Where a washbasin's drain pipe enters the wall, the rough hole has to be covered.

- The pipe is 32 mm across, level and chromed. The cover is slid over the pipe's free end and pushed to the wall before the trap is fitted.
- A rubber sleeve fills the 50 mm drain. Its collar lies on the wall, 64.4 across and 2.5 thick, and must be hidden.
- The cover has to stay against the wall by itself, with no visible fixing, and come off again by hand.
- Splashes, mopping and bathroom cleaners; no load beyond a knock.
- 20,000 a year, at low cost.

The sleeve's collar can do the holding. I make the cover 65 across in 0.6 sheet, so it is 63.8 inside: pushed over the rubber, it grips by 0.3 all round and pulls off by hand.

The hole is 32.5, which lets it slide along the pipe with only a 0.25 gap to see. The face stands 10 off the wall and rises 3 more in a raised centre, 44 across. The outer corner has a radius of 7, which helps the sheet to flow.

Stainless 304 doesn't rust where mop water stands along the rim. It is blanked, drawn once, pierced and tumbled, then chromed to match the pipe.

The model, in FreeCAD:

```python
"""Wall flange."""

import FreeCAD as App
import Part
from FreeCAD import Vector

PIPE_BORE = 32.5
ROSE_D, ROSE_H, ROSE_STEP_D, ROSE_STEP, ROSE_T = 65, 10, 44, 3, 0.6


def rose_form(inset=0):
    """The wall flange as a solid, from the wall out."""
    r, step, h = ROSE_D / 2 - inset, ROSE_STEP_D / 2 - inset / 2, ROSE_H - inset
    s = Part.makeCylinder(r, h).fuse(
        Part.makeCone(step + ROSE_STEP / 2, step - ROSE_STEP / 2, ROSE_STEP, Vector(0, 0, h))
    ).Solids[0]
    for x, z, radius in (
        (r, h, 7 - inset),
        (step + ROSE_STEP / 2, h, 2 + inset),
        (step - ROSE_STEP / 2, h + ROSE_STEP, 3 - inset),
    ):
        # the full circle that starts at (x, 0, z)
        rim = [
            e
            for e in s.Edges
            if len(e.Vertexes) == 1 and e.Vertexes[0].Point.distanceToPoint(Vector(x, 0, z)) < 1e-4
        ]
        s = s.makeFillet(radius, rim)
    return s


result = (
    rose_form()
    .cut(rose_form(ROSE_T))
    .cut(Part.makeCylinder(PIPE_BORE / 2, 2 * ROSE_H))
)
Part.show(result)
```
